In the sealed, dry pod of an electric boat thruster, this piece joins the motor's magnet ring to the propeller shaft. The shaft is 15.98 mm across and has a 4 mm cross hole for a spring pin 26 mm long. From that pin's axis, the ring starts 6 mm aft and ends 33 mm aft; its bore is 51 mm and it is bonded on from the front. Bearing parts limit the length to 14 mm ahead of the pin and 40 mm behind it. Ahead of the ring, a cable plug comes within 19 mm of the shaft's axis. Torque peaks at 4 N m, at up to 1,500 rpm. Output is 40 a year.

Air gap and balance depend on the ring running true to the shaft, so this is a turned part, with its 16 mm bore cut in the same chucking as the ring's seat. Aluminium 6061-T6 keeps it near 0.16 kg.

The seat is 50.94 mm across, leaving 0.03 mm all round for adhesive. A 54 mm collar, 2 mm thick, stops the ring at its aft end.

Ahead of the ring the hub drops to a 26 mm boss, which clears the cable plug by 6 mm and matches the pin's length. The pin drives it: 4 N m across the middle of the boss's walls, 21 mm apart, is 190 N. On 4 x 5 mm of wall that is 9.5 MPa. The pin also sets the hub's place along the shaft, so no shoulder is needed.

CAD program (CadQuery, mm):

```python
"""Rotor hub. z runs aft along the shaft; the pin's axis is at z = 36."""

import cadquery as cq

STATOR_AT = 44
STACK = 23
ROTOR_BORE = 51
HUB_PIN_AT = 36
PIN_D = 4
HUB_START, ROTOR_AT, HUB_END = HUB_PIN_AT - 6, STATOR_AT - 2, STATOR_AT + STACK + 4
HUB_OUTSIDE = [(12.5, HUB_START), (13, HUB_START + 0.5), (13, ROTOR_AT), (ROTOR_BORE / 2 - 0.55, ROTOR_AT), (ROTOR_BORE / 2 - 0.03, ROTOR_AT + 0.5), (ROTOR_BORE / 2 - 0.03, HUB_END - 2), (27, HUB_END - 2), (27, HUB_END)]
HUB_BORE = [(8.5, HUB_START), (8, HUB_START + 0.5), (8, HUB_END)]


def cross_hole(d, z):
    return cq.Workplane("YZ", origin=(0, 0, z)).circle(d / 2).extrude(50, both=True)


hub = (
    cq.Workplane("XZ")
    .polyline(HUB_OUTSIDE + HUB_BORE[::-1])
    .close()
    .revolve(360, (0, 0, 0), (0, 1, 0))
    .cut(cross_hole(PIN_D, HUB_PIN_AT))
)

result = hub
```
